In a 48 V battery pack, one conductor has to join the two positive terminals to the right-hand clamp of the main breaker. It carries 150 A continuously, and all of it may enter at either terminal.

Seen from the front, the origin lies midway between the terminals, on the end faces of their pillars. The pillars are hexagons of 17 mm at x = ±17.5 mm, and M10 bolts with 18 mm washers enter them from behind.

The breaker's right side is at x = 40.5, and its top 32 mm below the origin. The clamp opens in that side, centred 45.5 mm below the origin. Its opening is 17 mm high and 14 mm deep. An 8 mm screw, 8 mm in from the mouth, presses the conductor back onto a seat 4 mm behind the pillars' faces.

Live metal keeps 3 mm from an earthed stay 21 mm above the origin, and from the negative bar, which begins at x = 72.5. We build 200 packs a year, for dry rooms at 5 to 35 °C.

Pillar faces and clamp seat are 4 mm apart, so a flat bar of 4 mm copper touches both and needs no bend. It is laser cut, tumbled to take off the burrs, and tinned for its contacts. At 200 a year a press tool would not pay.

The bar runs across both pillars, down past the breaker and back into the clamp from the side. The leg stands 3 mm off the breaker's case. Leg and tongue are 16 mm wide, which fits the 17 mm opening and gives 150 / (16 x 4) = 2.3 A/mm².

Across the pillars the bar is 22 mm wide, because the 11 mm holes take half of it. Beside a hole 44 mm² remain, or 3.4 A/mm² over a short length if the far terminal takes all the current. The outer corner is cut off where it would carry little; about 16 mm of width remain round the turn.

The tongue goes 13 mm in, 1 mm past the screw's far edge. The holes' 1 mm of play lets the bar settle in the clamp before the bolts are tightened.

The model, in build123d:

```python
"""Positive bar. Bridges the positive terminals and enters the breaker's right clamp.
Origin midway between the terminals, but on the bar's rear face, 4 behind the pillars' end faces; z points to the front"""

from build123d import *

CLEAR = {3: 3.4, 4: 4.5, 5: 5.5, 6: 6.6, 8: 9, 10: 11}
TERMINAL_X = 50.5
TERMINAL_Z = 432
TERMINAL_PITCH = 35
BAR_T = 4
BAR_W = 22
BAR_R = 4
TONGUE_W, TONGUE_L = 16, 13
BREAKER = (-50, 386.5)
BREAKER_L = 80
CLAMP_MOUTH = BREAKER[0] + BREAKER_L / 2 + TERMINAL_X  # the right one, from the middle of the positive pole


def positive_outline():
    half = BAR_W / 2
    left = -TERMINAL_PITCH / 2 - half
    leg = CLAMP_MOUTH + 3
    low = BREAKER[1] - TERMINAL_Z - TONGUE_W / 2
    with BuildSketch() as outline:
        Polygon((left, half), (left, -half), (leg, -half), (leg, low + TONGUE_W), (CLAMP_MOUTH - TONGUE_L, low + TONGUE_W), (CLAMP_MOUTH - TONGUE_L, low),
                (leg + TONGUE_W, low), (leg + TONGUE_W, -half / 2), (leg, half), align=None)
        fillet(outline.vertices(), BAR_R / 2)
    return outline.sketch


outline = positive_outline()
with BuildPart() as bar:
    extrude(outline, amount=BAR_T)
    with GridLocations(TERMINAL_PITCH, 0, 2, 1):
        Hole(CLEAR[10] / 2)

result = bar.part
```
